An accelerator card's blower stands on this part, which leads 42 W from memory and power chips to the cooler. 30,000 a year. Board datum, mm: x from bracket edge, y from finger tips, z from back.

- Board face z 1.57. M2 screws from behind at x 38, 64, 112, 182, y 19.5 and 104.5, and at (7.5,98.6).
- Cover seats at z 7.2; its M2 screws pass at (23,19.5), (150,19.5), (255,19.5), (23,104.5), (150,104.5), (243,104.5).
- Chips 1 tall under 1 mm pads, squeezed 20%: 14x42 at (55,62), (121,62); 28x14 at (88,95); 6x57 at (24.5,62), (151.5,62).
- Cooler: underside z 8, 11x38 pads squeezed to 1.6 at (55,62), (121,62); Ø4.5 posts ±32 from processor, 45 square, at (88,62).
- Motor: seat z 7.2, three M2.5 screws from below on Ø28, axis (212.3,66.2); lead to header at (166,100).
- Impeller Ø81.4, blades z 9.8 to 29.8; cover inside y 15 to 109, z 30.9; air toward x 0.
- Sockets on the board, to clear: display, up to x 12.8, y 15.4 to 93.1; power, from x 252, y 91.9 to 110.7.

One piece must conduct heat, hold the motor and guide the air, so it is die cast in A380, with the pad lands faced and holes drilled afterwards.

The deck is 2 mm thick with its top at z 7.2. Lands reach down to z 3.37, 0.8 mm over the chips, and shallow seats take the cooler's pads. Only the screw bosses touch the board; the skirt stops 0.6 mm above it.

The scroll wall stands on the same deck as the motor, so one casting sets its gap to the impeller. It rises to z 30.2, 0.7 mm below the roof, and starts at a separate tongue 42.1 mm from the axis. The cover's sides complete the scroll.

A 47 mm window over the processor and holes 0.8 mm clear of the posts let the cooler rest on the die and its two soft pads. A slot beside the motor lets its lead run under the deck to the header's window.

The model, in FreeCAD:

```python
"""Base plate."""

import FreeCAD as App
import Part
from FreeCAD import Vector
from math import acos, asin, atan2, copysign, cos, degrees, radians, sin, tan

LENGTH = 266.7
HEIGHT = 111.15
BOARD_T = 1.57
GPU = (88, 62)
GPU_SIDE = 45
MEMORY, MEMORY_PITCH, MEMORY_OUT, CHIP_H = (14, 12), 14, 33, 1
STAGE, STAGE_PITCH, STAGE_OUT, STAGES = (6, 5), 10, 63.5, 6
CHAMBER_PAD, CHAMBER_PAD_GAP = (11, 38, 2), 1.6
PAD_GAP = 0.8
HEADER = (166, 100)
HEADER_SIZE = (9.9, 4.5, 6)
DRAFT = 1.5
FAN = (212.3, 66.2)
NEAR, FAR = 19.5, 104.5
SHROUD_SCREWS = [(23, NEAR), (150, NEAR), (255, NEAR), (23, FAR), (150, FAR), (243, FAR)]
BACK_SCREWS = [(GPU[0] + x, y) for x in (-24, 24) for y in (NEAR, FAR)]
PLATE_SCREWS = [(x, y) for x in (38, 182) for y in (NEAR, FAR)]
TAB_SCREW = (7.5, 98.6)
M2_CLEAR, M25_CLEAR = 2.4, 2.9
DECK_Z, DECK_T, SKIRT_Z, SKIRT_T, PLATE_DRAFT, ROOT_R = 7.2, 2, 2.2, 1.8, 5, 0.6
PLATE_Y = (15.3, 108.6)
PLATE = [(17, PLATE_Y[0]), (260.3, PLATE_Y[0]), (260.3, 78.5), (247.5, 96), (247.5, PLATE_Y[1]), (3.5, PLATE_Y[1]), (3.5, 94.5), (17, 94.5)]
LAND_Z = BOARD_T + CHIP_H + PAD_GAP
LEAD_X = FAN[0] - 23.5
LEAD_SLOT = (6, 11)
SCROLL, SCROLL_R, TONGUE_R, SCROLL_T, SCROLL_Z = (211.5, 62.6), 46.7, 43.4, 2.6, 30.2
CHAMBER_Z = DECK_Z + PAD_GAP
POST_D, POST_OUT = 4.5, 32
POSTS = [(i * POST_OUT, j * POST_OUT) for i in (-1, 1) for j in (-1, 1)]
MOTOR_PCD = 28
SIDE_BANKS = [(GPU[0] + x, GPU[1]) for x in (MEMORY_OUT, -MEMORY_OUT)]
END_BANK = (GPU[0], GPU[1] + MEMORY_OUT)
STAGE_ROWS = [(GPU[0] + x, GPU[1]) for x in (-STAGE_OUT, STAGE_OUT)]
LANDS = [  # centres, width, height
    (SIDE_BANKS, MEMORY[0], 3 * MEMORY_PITCH),
    ([END_BANK], 2 * MEMORY_PITCH, MEMORY[0]),
    (STAGE_ROWS, STAGE[0], STAGES * STAGE_PITCH - 3),
]
POST_PLACES = [(GPU[0] + x, GPU[1] + y) for x, y in POSTS]
MOTOR_SCREWS = [(FAN[0] + MOTOR_PCD / 2 * cos(radians(a)), FAN[1] + MOTOR_PCD / 2 * sin(radians(a))) for a in (0, 120, 240)]


def facing(face, out):
    """The face, turned to look along out."""
    u0, u1, v0, v1 = face.ParameterRange
    if face.normalAt((u0 + u1) / 2, (v0 + v1) / 2).dot(out) < 0:
        face.reverse()
    return face


def drafted(outline, z, height, taper=0):
    """A solid on an outline of arcs joined by lines, narrowing along its height.

    Each arc is (x, y, radius, start, end). The angles are those of its outward
    normals, anticlockwise round the outline; a hollow arc has a negative radius.
    """
    inset = abs(height) * tan(radians(taper))

    def at(arc, angle, level):
        r, a = arc[2] - level * inset, radians(angle)
        return Vector(arc[0] + r * cos(a), arc[1] + r * sin(a), z + level * height)

    faces, rims = [], ([], [])
    for arc, following in zip(outline, outline[1:] + outline[:1]):
        x, y, _, start, end = arc
        middle = (start + end) / 2
        slant = Part.makeLine(at(arc, start, 0), at(arc, start, 1))
        side = slant.revolve(Vector(x, y, 0), Vector(0, 0, copysign(1, end - start)), abs(end - start))
        faces.append(facing(side, Vector(cos(radians(middle)), sin(radians(middle)), 0)))
        for level in (0, 1):
            rims[level].append(Part.Arc(at(arc, start, level), at(arc, middle, level), at(arc, end, level)).toShape())

        p, q = at(arc, end, 0), at(following, following[3], 0)
        if p.distanceToPoint(q) > 0.001:
            side = Part.makeLine(p, q).extrude(at(arc, end, 1) - p)
            faces.append(facing(side, Vector(cos(radians(end)), sin(radians(end)), 0)))
            for level in (0, 1):
                rims[level].append(Part.makeLine(at(arc, end, level), at(following, following[3], level)))

    faces.append(facing(Part.Face(Part.Wire(rims[0])), Vector(0, 0, -height)))
    faces.append(facing(Part.Face(Part.Wire(rims[1])), Vector(0, 0, height)))
    return Part.makeSolid(Part.makeShell(faces))


def rounded(corners, radius):
    """An outline through corners (x, y), anticlockwise, all of them rounded."""
    outline = []
    for i, (x, y) in enumerate(corners):
        x0, y0 = corners[i - 1]
        x1, y1 = corners[(i + 1) % len(corners)]
        heading = degrees(atan2(y - y0, x - x0))
        turn = (degrees(atan2(y1 - y, x1 - x)) - heading + 180) % 360 - 180
        start, end = heading - 90, heading - 90 + turn
        r = copysign(radius, turn)
        k = r / (1 + cos(radians(turn)))
        outline.append((
            x - k * (cos(radians(start)) + cos(radians(end))),
            y - k * (sin(radians(start)) + sin(radians(end))),
            r, start, end,
        ))
    return outline


def lugs(screws, width, z, height, taper=0):
    """Bosses round screws, each run out to the nearer long side of the card."""
    solids = []
    for x, y in screws:
        low, high = (y, y + 12) if y > GPU[1] else (y - 12, y)
        solids.append(drafted([(x, high, width / 2, 0, 180), (x, low, width / 2, 180, 360)], z, height, taper))
    return solids


def pads(places, width, height, radius, z, depth, taper):
    """Drafted blocks with rounded corners, centred on places."""
    w, h = width / 2 - radius, height / 2 - radius
    return [
        drafted(
            [
                (x + w, y - h, radius, -90, 0),
                (x + w, y + h, radius, 0, 90),
                (x - w, y + h, radius, 90, 180),
                (x - w, y - h, radius, 180, 270),
            ],
            z, depth, taper,
        )
        for x, y in places
    ]


def curved_wall(centre, r, start, sweep):
    """A drafted wall along an arc, with round ends, standing on the deck."""

    def at(angle):
        a = radians(angle)
        return (centre[0] + r * cos(a), centre[1] + r * sin(a))

    half, end = SCROLL_T / 2, start + sweep
    return drafted(
        [
            (*centre, r + half, start, end),
            (*at(end), half, end, end + 180),
            (*centre, half - r, end + 180, start + 180),
            (*at(start), half, start + 180, start + 360),
        ],
        DECK_Z, SCROLL_Z - DECK_Z, DRAFT,
    )


def room_outline(outline, screws):
    """The outline inside the skirt, led round the lug of each screw."""
    corner_r, lug_r = 1.2, 5.4 / 2
    inset, reach = SKIRT_T + corner_r, lug_r + corner_r

    def notch(screw, before, start, end, after):
        """A lug's arc between two corners; before and after are the normals of the skirt."""
        x, y = screw
        edge = PLATE_Y[1] - inset if y > GPU[1] else PLATE_Y[0] + inset
        first, last = [
            (x - reach * cos(radians(a)), edge if a % 180 == 0 else y - reach * sin(radians(a)))
            for a in (start, end)
        ]
        return [(*first, corner_r, before, start), (x, y, -lug_r, start, end), (*last, corner_r, end, after)]

    def skirt(i):
        x, y, r, start, end = outline[i]
        return (x, y, r - SKIRT_T, start, end)

    near = sorted(s for s in screws if s[1] == NEAR)
    far = sorted((s for s in screws if s[1] == FAR), reverse=True)

    # the lugs at the plate's corners meet its short sides on their round ends
    left = -degrees(acos((near[0][0] - PLATE[0][0] - inset) / reach))
    right = -degrees(acos((near[-1][0] - PLATE[1][0] + inset) / reach))
    top_right = degrees(acos((far[0][0] - PLATE[4][0] + inset) / reach))
    tab = 180 - degrees(asin((TAB_SCREW[1] - PLATE[7][1] - inset) / reach))

    room = notch(near[0], -180, left, -180, -90)
    for screw in near[1:-1]:
        room += notch(screw, -90, 0, -180, -90)
    room += notch(near[-1], -90, 0, right, 0)
    room += [skirt(2), skirt(3)]
    room += notch(far[0], 0, top_right, 0, 90)
    for screw in far[1:]:
        room += notch(screw, 90, 180, 0, 90)
    room += notch(TAB_SCREW, 90, 180, tab, 270)
    room += [skirt(7)]
    return room


def base_plate_casting(stock=0):
    """The base plate before drilling, with stock on its pad lands."""
    under = DECK_Z - DECK_T
    screws = [*SHROUD_SCREWS, *BACK_SCREWS, *PLATE_SCREWS, TAB_SCREW]
    outline = rounded(PLATE, 3)
    plate = drafted(outline, DECK_Z, BOARD_T - DECK_Z, 2.5)

    # only the bosses stand on the board
    gap = Part.makeBox(LENGTH, HEIGHT, SKIRT_Z - BOARD_T, Vector(0, 0, BOARD_T))
    plate = plate.cut(gap.cut(lugs(screws, 5, BOARD_T, SKIRT_Z - BOARD_T, -PLATE_DRAFT)))

    # room for the board's parts, inside a skirt
    plate = plate.cut(drafted(room_outline(outline, screws), SKIRT_Z, under - SKIRT_Z, PLATE_DRAFT))

    # lands for the gap pads
    for places, w, h in LANDS:
        plate = plate.fuse(pads(places, w, h, 1, LAND_Z - stock, under - LAND_Z + stock, -PLATE_DRAFT))
    plate = plate.removeSplitter()
    plate = plate.makeFillet(ROOT_R, [e for e in plate.Edges if abs(e.CenterOfMass.z - under) < 0.01])

    # scroll and its tongue; the shroud's sides complete it
    plate = plate.fuse([curved_wall(SCROLL, SCROLL_R, -74, 143), curved_wall(FAN, TONGUE_R, 113, 47)]).removeSplitter()
    deck = max(
        (f for f in plate.Faces if abs(f.CenterOfMass.z - DECK_Z) < 0.01),
        key=lambda f: f.Area,
    )
    feet = [wire for wire in deck.Wires if not wire.isSame(deck.OuterWire)]
    plate = plate.makeFillet(ROOT_R, [e for foot in feet for e in foot.Edges])

    # windows for the GPU, the chamber's posts, the fan header and the fan's lead
    post_r = POST_D / 2 + 1
    windows = [
        *pads([GPU], GPU_SIDE + 2, GPU_SIDE + 2, 3, under, DECK_T, PLATE_DRAFT),
        *[
            Part.makeCone(post_r, post_r - DECK_T * tan(radians(PLATE_DRAFT)), DECK_T, Vector(x, y, under))
            for x, y in POST_PLACES
        ],
        *pads([HEADER], HEADER_SIZE[0] + 3, HEADER_SIZE[1] + 5, 1.5, under, DECK_T, PLATE_DRAFT),
        *pads([(LEAD_X, FAN[1])], *LEAD_SLOT, 2, under, DECK_T, PLATE_DRAFT),
    ]
    plate = plate.cut(windows)

    # seats for the chamber's gap pads
    return plate.cut(
        pads(SIDE_BANKS, CHAMBER_PAD[0] + 2, CHAMBER_PAD[1] + 2, 2, CHAMBER_Z - CHAMBER_PAD_GAP, CHAMBER_PAD_GAP, -PLATE_DRAFT)
    )


plate = base_plate_casting()
for screws, diameter in (
    (SHROUD_SCREWS, M2_CLEAR),
    ([*BACK_SCREWS, *PLATE_SCREWS, TAB_SCREW], 2),  # M2
    (MOTOR_SCREWS, M25_CLEAR),
):
    plate = plate.cut([Part.makeCylinder(diameter / 2, DECK_Z, Vector(x, y, 0)) for x, y in screws])

result = plate.removeSplitter()
Part.show(result)
```
